Two parallel 16 mm air bores end at a flat face 50 mm wide and 30 mm high; this piece closes them and leads air across. Taking the face's centre as datum and the front as negative, the bores lie at −11 and +11, and two 3 mm air ducts at −20.8, 8.2 mm above and below centre. The upper duct must feed the rear bore, the lower one the front bore, with no leak outside. The face has seals round every opening and M4 threads 10 mm deep at (−6.5, 11.3), (15.5, 11.3), (6.5, −11.3) and (−15.5, −11.3). Pistons come within 3.6 mm of the face. Cylinder switches slide in from this end through slots in the rear side, up to 6.5 mm wide and 4.4 mm deep, 7.4 mm above and below centre. Pressure is 10 bar in one bore at a time, about 275 N over its seal. Yearly need: 200.

Only two crossing passages and four screws set the size of this cap, so it can be short: 9.5 mm. M4 heads sink 4.5 mm into open pockets, and 5 mm of metal stays under them. I mill it from 6061 on four sides and anodise it. Two screws flank each bore and share its load, about 140 N each.

Each passage is a 2.8 mm drilling from the front, 2.8 mm behind the joint and 7 mm above or below centre. A 2 mm hole links it to its duct and a 3 mm hole to its bore. The front ends would be open to the air, so each gets a seat of 2.96 mm, 2.2 mm deep, for a pressed 3 mm steel ball that stops on the step.

Two pilots of 15.85 mm, 2 mm long, centre the cap in the bores and stay 1.6 mm short of the pistons. Recesses 7.2 mm wide at the rear keep the switch slots open.

The model, in CadQuery:

```python
"""Blind cap."""

import math
import cadquery as cq

POINT = 140  # carbide drills
LEAD = 0.3  # lead-in of small fits
BEVEL_W, BEVEL_H = 2.5, 1
BORE_Y = 11
SENSOR_Z = 7.4
DUCT_Y = -20.8
DUCT_Z = 8.2
CAP_SCREW_Z = 11.3
CAP_SCREW_NEAR = 6.5
CAP_SCREW_FAR = CAP_SCREW_NEAR - 2 * BORE_Y
PORT_SCREWS = [(s * y, s * CAP_SCREW_Z) for s in (1, -1) for y in (CAP_SCREW_NEAR, CAP_SCREW_FAR)]
BLIND_SCREWS = [(-y, z) for y, z in PORT_SCREWS]
CAP_W = 48.6
CAP_H = 28.4
BLIND_CAP_L = 9.5
RECESS_W, RECESS_DEPTH = 7.2, 3.8
POCKET_W, POCKET_DEPTH, CAP_CLEAR = 8, 4.5, 4.3
PILOT_D, PILOT_H = 15.85, 2
PORT_Z = 7
PLUG_X = 2.8
PLUG_SEAT_D = 2.96
PLUG_SEAT = 2.2
CROSS_D, FEED_D, FEED_Z, LINK_D, OVERRUN = 2.8, 3, 5.6, 2, 0.3  # air drillings
CAP_EDGE = 0.2


def drilling(plane, start, d, depth):
    """A drilled hole with its point, running from start along the plane's local y."""
    r = d / 2
    tip = depth + r / math.tan(math.radians(POINT / 2))
    return (
        cq.Workplane(plane, origin=start)
        .polyline([(0, 0), (r, 0), (r, depth), (0, tip)])
        .close()
        .revolve(360, (0, 0), (0, 1))
    )


def pair(x):
    return [-x, x]


def bevelled(width, height):
    """The cap's section: a rectangle with four flat bevels."""
    y, z = width / 2, height / 2
    half = [(y, BEVEL_H - z), (y, z - BEVEL_H), (y - BEVEL_W, z), (BEVEL_W - y, z)]
    return half + [(-a, -b) for a, b in half]


# The seat is x = 0 and the cap stands toward +X; the front is -Y.
cap = (
    cq.Workplane("YZ")
    .polyline(bevelled(CAP_W, CAP_H))
    .close()
    .extrude(BLIND_CAP_L)
    .faces(">X")
    .edges()
    .chamfer(CAP_EDGE)
)

recesses = (
    cq.Workplane("YZ")
    .pushPoints([(CAP_W / 2, z) for z in pair(SENSOR_Z)])
    .rect(2 * RECESS_DEPTH, RECESS_W)  # the sensors slide in through these
    .extrude(BLIND_CAP_L)
)
cap = cap.cut(recesses)

pilots = (
    cq.Workplane("YZ")
    .pushPoints([(y, 0) for y in pair(BORE_Y)])
    .circle(PILOT_D / 2)
    .extrude(-PILOT_H)
    .faces("<X")
    .edges()
    .chamfer(LEAD)
)
cap = cap.union(pilots)

pockets = (
    cq.Workplane("YZ", origin=(BLIND_CAP_L, 0, 0))
    .pushPoints([(y, z + math.copysign(POCKET_W / 2, z)) for y, z in BLIND_SCREWS])
    .slot2D(2 * POCKET_W, POCKET_W, 90)
    .extrude(-POCKET_DEPTH)
)
screw_holes = (
    cq.Workplane("YZ")
    .pushPoints(BLIND_SCREWS)
    .circle(CAP_CLEAR / 2)
    .extrude(BLIND_CAP_L)
)
cap = cap.cut(pockets).cut(screw_holes)

for z in pair(DUCT_Z):
    cap = cap.cut(drilling("ZX", (0, DUCT_Y, z), LINK_D, PLUG_X))

# The upper duct and cross drilling feed the rear bore, the lower ones the front bore.
for level in (1, -1):
    y = level * BORE_Y
    feed = drilling("ZX", (-PILOT_H, y, level * FEED_Z), FEED_D, PILOT_H + PLUG_X + OVERRUN)
    cross = drilling("XY", (PLUG_X, -CAP_W / 2, level * PORT_Z), CROSS_D, CAP_W / 2 + y + OVERRUN)
    cap = cap.cut(feed).cut(cross)

for z in pair(PORT_Z):
    r = PLUG_SEAT_D / 2
    seat = (
        cq.Workplane("XY", origin=(PLUG_X, -CAP_W / 2, z))
        .polyline([(0, 0), (r + LEAD, 0), (r, LEAD), (r, PLUG_SEAT), (0, PLUG_SEAT)])
        .close()
        .revolve(360, (0, 0), (0, 1))
    )
    cap = cap.cut(seat)

result = cap
```
